A coil spring keeps the pressure lever of a solder wire feeder closed; this piece carries the spring's lower end. It is fixed to the flat face of the feeder's plate, which can be tapped M3.

From the drive wheel's axis, the spring stands upright at 25 to the rear. Its centre line is 4.5 off the plate. It is 5 in outside diameter and presses down with 22 N on a seat whose upper face lies 27 below the axis. It must not slip off when the lever is opened by hand. A wire sensor's housing limits the room: stay between 9 and 41 to the rear, and above 39 below the axis. Cover it against flux; we build 300 a year.

Twenty-two newtons is little, so the spring's place decides the size. A 5.2 pocket, 2 deep, keeps the spring's foot from slipping when the lever swings. Centred 4.5 off the plate, the pocket reaches out to 7.1. Bar of 7.94 would leave a lip of 0.9; 9.53 leaves 2.5, so I take that.

The other side of the bar is 7.94, which keeps the underside 35 below the axis, 4 clear of the sensor. The length is 22, enough for one M3 screw on either side of the pocket, 14 apart, so the piece cannot turn.

It is 6061 bar, sawn to length and drilled from two sides, with no milled shape at all. Black anodising protects it from flux.

The part in CadQuery (millimetres):

```python
"""Spring seat."""

import cadquery as cq

PLATE_8 = 7.94
PLATE_10 = 9.53
CLEAR = {2.5: 2.9, 3: 3.4, 4: 4.5, 5: 5.5, 6: 6.6, 8: 9}
LEVER_X = 0.5
FEED_SPRING = (25, -15, -27)
SEAT_SCREWS = [(18, -31), (32, -31)]

top = FEED_SPRING[2]
seat = (
    cq.Workplane("XY", origin=(0, FEED_SPRING[0], top - PLATE_8))
    .box(PLATE_10, 22, PLATE_8, centered=(False, True, False))
    .copyWorkplane(cq.Workplane("YZ", origin=(PLATE_10, 0, 0)))
    .pushPoints(SEAT_SCREWS)
    .hole(CLEAR[3])
    .copyWorkplane(cq.Workplane("XY", origin=(0, 0, top)))
    .pushPoints([(LEVER_X + PLATE_8 / 2, FEED_SPRING[0])])
    .hole(5.2, 2)
)

result = seat
```
